A plastic battery tray hangs under a drone's bottom plate on four M4 bolts, which also hold the arms. This part goes round each bolt, between plate and tray.

It must keep the tray's top face 3 mm below the plate, because the battery strap runs through that gap. The tray is 2 mm thick at the bolt and has a 6.0 mm hole there. The bolt's button head, 7.6 mm across, comes up from below. Take its preload as 1.5 kN; none of it may rest on the plastic, which would creep and let the arm work loose. A hard landing adds 18 N of tray load at each bolt.

Make 800 a year, for outdoor use.

The preload needs an unbroken metal path from the bolt's head to the plate. A stepped bush gives it: a flange 10 mm across and 3 mm high sets the gap, and a neck 2.2 mm long passes through the tray and stands 0.2 mm proud of its underside.

A neck that ends level with the tray is too short to keep the preload off the plastic. A tray only 0.1 mm over its 2 mm is then squeezed by 5% between flange and head before the neck bears, and the 17 mm² of plastic under the head, yielding at about 45 MPa, takes some 0.8 kN, half the preload. At 2.2 mm the neck still stands 0.1 mm proud of such a tray, and the head bears on metal alone.

The neck is 5.8 mm across, which leaves 0.1 mm all round for epoxy in the tray's hole. With a 4.2 mm bore its section is 12.6 mm², so 1.5 kN gives 120 MPa, well within aluminium 6061-T6. As the head stays clear of the plastic, the bond carries the tray: a hard landing's 18 N on the 36 mm² round the neck is 0.5 MPa, which is little for epoxy. The bolt's head overlaps the plastic by 0.8 mm all round, so if the bond fails the tray sinks 0.2 mm and the head still carries it.

Every surface is round about one axis. The bush is turned, drilled and parted from bar in one chucking, then tumbled to take off the burrs.

CAD program (build123d, mm):

```python
"""Tray bush. Stands the tray off the plate; its neck takes the arm bolt's preload through the plastic.
Drawn upside down: z = 0 is the flange's face against the plate, and the neck points to +z."""

from build123d import *

M4_HOLE = 4.2
TRAY_GAP = 3
TRAY_WEB = 2
NECK_PROUD = 0.2  # keeps the preload off a tray that is slightly too thick
BUSH_D, BUSH_FLANGE = 5.8, 10
BASE = (Align.CENTER, Align.CENTER, Align.MIN)
Z = Vector(0, 0, 1)


def facing(at, way):
    """A place whose z axis points that way."""
    return Plane(origin=at, z_dir=way).location


def boss(at, way, d, length, mode=Mode.ADD):
    """Feature: a round boss."""
    with Locations(facing(at, way)):
        Cylinder(d / 2, length, align=BASE, mode=mode)


with BuildPart() as bush:
    boss((0, 0, 0), Z, BUSH_FLANGE, TRAY_GAP)
    boss((0, 0, TRAY_GAP), Z, BUSH_D, TRAY_WEB + NECK_PROUD)
    Hole(M4_HOLE / 2)

result = bush.part
```
